A shelf runs across a mobile whiteboard at desk height, for an A4 pad (210 mm deep), a laptop and an eraser. Datum: the board's centre plane and the shelf's underside, with y forwards.

- The board's face is at y = 6.65 mm. Cleaner runs down it and needs a way past.
- Posts left and right stand 1,464 mm apart.
- The rear rests on a 3 mm metal ledge that reaches y = 42, with 5.8 mm holes at y = 30, x = ±225 and ±675.
- The front rests on three 3 mm steel tabs, 30 mm wide, that end at y = 210, with 5.8 mm holes at y = 195, x = 0 and ±550.
- M5 x 10 screws come from below. The top must be unbroken.
- The wheels touch the floor at y = 240 at worst, and a lean on the edge must not tip the unit.

Loads: 100 N spread with less than 5 mm of sag, and 250 N at the front edge. 1,500 a year.

The tipping limit and the A4 pad fix the depth between them. At 220 mm, starting 2.5 mm from the board so that cleaner can pass behind it and run out along the ledge, the front edge lies at y = 229 mm, inside the wheels' line. The length is 1,450 mm, which leaves 7 mm at each post.

Moisture-resistant MDF, 12 mm thick and lacquered all round, gives a smooth top and resists spills. Under 100 N spread along it, the sag over a 550 mm span is 5wL⁴ / 384EI = 5 x 0.069 x 550⁴ / (384 x 3,000 x 31,680) = 0.9 mm. That is the shelf alone, without any give in its supports.

Wood screws would loosen in MDF, so seven blind holes take brass inserts with M5 threads. The holes are 6.5 mm wide and 9 mm deep, which leaves 3 mm under the top.

The shelf is routed from below, then turned over to round the top edge. Edges have a 2 mm radius and corners 3 mm, for forearms and passing hips.

CAD program (OpenSCAD, mm):

```openscad
// Shelf. The origin is the middle of its underside, 119.15 mm in front of the
// board's centre plane; y points back, towards the board, and z up.

$fn = 96;
eps = 0.01;

SHELF_L = 1450;
SHELF_T = 12;
SHELF_TOP = 747;
SHELF_D = 220;
SHELF_R = 3;  // the corners seen from above
EDGE_R = 2;  // the edges round top and underside
SHELF_GAP = 2.5;  // to the writing face
SHELF_Z = SHELF_TOP - SHELF_T;
INSERT_D = 6.5;
INSERT_HOLE = 9;
BRACKET_PITCH = 550;
BRACKET_T = 3;
BRACKET_SLOPE = 25;
HEEL_Z = 636;
HEEL_H = 23;
TAB_HOLE = 25;
BRACKET_X = [-BRACKET_PITCH, 0, BRACKET_PITCH];
STRUT_RISE = SHELF_Z - BRACKET_T / 2 - HEEL_Z - HEEL_H;
STRUT_RUN = STRUT_RISE / tan(BRACKET_SLOPE);
FACE_T = 0.5;
CORE_T = 12;
BOND_T = 0.15;
BOARD_T = CORE_T + 2 * (BOND_T + FACE_T);
FRAME_T = 15;
CLOTH_T = 1;
PANEL_T = FRAME_T + 2 * CLOTH_T;
LEDGE_HOLE_Y = -30;
LEDGE_PITCH = 450;
LEDGE_X = [for (k = [0:3]) (k - 1.5) * LEDGE_PITCH];
SHELF_Y = -BOARD_T / 2 - SHELF_GAP - SHELF_D / 2;
TAB_Y = -PANEL_T / 2 - BRACKET_T / 2 - STRUT_RUN - TAB_HOLE;
SHELF_SCREWS = concat(
    [for (x = LEDGE_X) [x, LEDGE_HOLE_Y]],
    [for (x = BRACKET_X) [x, TAB_Y]]
);
INSERT_AT = [for (p = SHELF_SCREWS) [p[0], p[1] - SHELF_Y]];

module inserts() {
    for (p = INSERT_AT)
        translate([p[0], p[1], -eps])
            cylinder(d = INSERT_D, h = INSERT_HOLE + eps);
}

// upright post with rounded rims, one for each corner of the shelf
module corner() {
    rotate_extrude()
        intersection() {
            square([SHELF_R, SHELF_T]);
            offset(r = EDGE_R)
                offset(delta = -EDGE_R)
                    translate([-SHELF_R, 0])
                        square([2 * SHELF_R, SHELF_T]);
        }
}

module shelf() {
    difference() {
        hull()
            for (sx = [-1, 1], sy = [-1, 1])
                translate([sx * (SHELF_L / 2 - SHELF_R), sy * (SHELF_D / 2 - SHELF_R), 0])
                    corner();
        inserts();
    }
}

shelf();
```
